- A capacitor 10 across and 12.5 long has to lie crosswise in the nose of a quadcopter, held against crashes, with its bare legs guarded. Legs are 5 apart, one above the other, at the left end; their wires leave to the rear.
- Datum: on the lower deck, midway between two spacers; x forward, y left, in mm.
- Spacers: 4 across, 15 high, at y ±12.4. An upper deck closes them later.
- Upright plates fill y 7 to 9.5 on both sides. Each has an opening from x -2.8 to 10.1, up to 11.8 high. They are lowered over the finished holder.
- Battery wires are tied to the left spacer, and their pull must stay off the solder joints.
- Cans from other makers may be 0.5 thicker.
- Up to 60 °C in a parked car.
- Yearly need: 300.

The can must snap in and the holder must grip the spacers, so this is one springy printed piece. PETG bends without cracking and does not soften at 60 °C, though the clip's grip after a hot day has to be tested.

A 0.8 mm strip lies on the deck and passes through both plates' openings. At its ends, slit sleeves with a 3.9 bore spring onto the 4.0 spacers. With 0.8 walls they clear the upright plates by 0.1 once sprung on. The left one also takes the battery wires' tie, which is 0.8 thick and so has to run through the plate's opening, below 11.8.

The can's axis lies at x 4. There the holder is 11.5 wide and 11.55 high, and its cup passes the left plate's opening by 0.35 at the front and 0.25 at the top. The clip has a bore of 9.9 and a mouth of 8.6, so its arms close over the can and open for a thicker one. A 0.8 gap separates it from the cup over the legs, so the stiff cup does not hinder the spring. The cup is open to the rear and the top for the wires.

CAD program (CadQuery, mm):

```python
"""Capacitor cap. A springy clip round the capacitor and a cup over its legs, on a strip between two sleeves on the front spacers.
The origin is on the deck, under the can's axis at its leg end: x 4, y 5 from the brief's datum."""

import cadquery as cq

BUTTON_H = 1.2
BOTTOM_T = 4
DECK_GAP = 15
BELLY = BUTTON_H  # the craft stands on its screw heads
PAD = BELLY + BOTTOM_T
FRONT_POST = (26, 12.4)
DECK_SPACER_D = 4
CAP_D = 10
CAP_LEGS = 5
CAP_X = 30
CAP_END_Y = 5
CLIP_L, CLIP_MOUTH, LEG_ROOM, HOLDER_WALL = 10, 8.6, 1.8, 0.8
CAP_Z = PAD + HOLDER_WALL + CAP_D / 2
GRIP, EYE_SLIT = 0.1, 0.8  # sleeves and clip are narrower than spacers and capacitor by so much across; width of the sleeves' slit
EYE_D, EYE_H = DECK_SPACER_D - GRIP, DECK_GAP - 0.3
EYE_R = EYE_D / 2 + HOLDER_WALL


def slit_sleeve():
    """Springs onto a deck spacer; its slit faces +x."""
    slit = cq.Workplane("XY").box(EYE_R, EYE_SLIT, EYE_H, centered=(False, True, False))
    return cq.Workplane("XY").circle(EYE_R).circle(EYE_D / 2).extrude(EYE_H).cut(slit)


x, axis_z, bore = FRONT_POST[0] - CAP_X, CAP_Z - PAD, (CAP_D - GRIP) / 2
outer, eyes = bore + HOLDER_WALL, [(x, s * FRONT_POST[1] - CAP_END_Y) for s in (1, -1)]

cap = (
    cq.Workplane("XY")
    .center(x, -CAP_END_Y)
    .rect(2 * EYE_R - HOLDER_WALL, 2 * FRONT_POST[1])
    .extrude(HOLDER_WALL)
)
eye_holes = cq.Workplane("XY").pushPoints(eyes).circle(EYE_D / 2).extrude(HOLDER_WALL)
eye_slits = (
    cq.Workplane("XY")
    .pushPoints([(ex + EYE_R / 2, ey) for ex, ey in eyes])
    .rect(EYE_R, EYE_SLIT)
    .extrude(HOLDER_WALL)
)
cap = cap.cut(eye_holes).cut(eye_slits)
for ex, ey in eyes:
    cap = cap.union(slit_sleeve().translate((ex, ey, 0)))

for start, length in ((CLIP_L, CLIP_L - HOLDER_WALL), (0, LEG_ROOM + HOLDER_WALL)):  # the clip stands free of the cup
    plane = cq.Workplane("XZ", origin=(0, -start, 0))
    barrel = plane.center(0, axis_z).circle(outer).extrude(-length)
    foot = plane.center(0, axis_z / 2).rect(2 * bore - 2, axis_z).extrude(-length)
    cap = cap.union(barrel.union(foot))

can = cq.Workplane("XZ").center(0, axis_z).circle(bore).extrude(CLIP_L)
mouth = cq.Workplane("XZ").center(0, axis_z + CAP_D / 2).rect(CLIP_MOUTH, CAP_D).extrude(CLIP_L)
cap = cap.cut(can.union(mouth))

# room for the legs and their wires, open to the rear and the top
leg_room = (
    cq.Workplane("XY")
    .box(outer + LEG_ROOM / 2, LEG_ROOM, CAP_D, centered=False)
    .translate((-outer, 0, axis_z - (CAP_LEGS + LEG_ROOM) / 2))
)
result = cap.cut(leg_room)
```
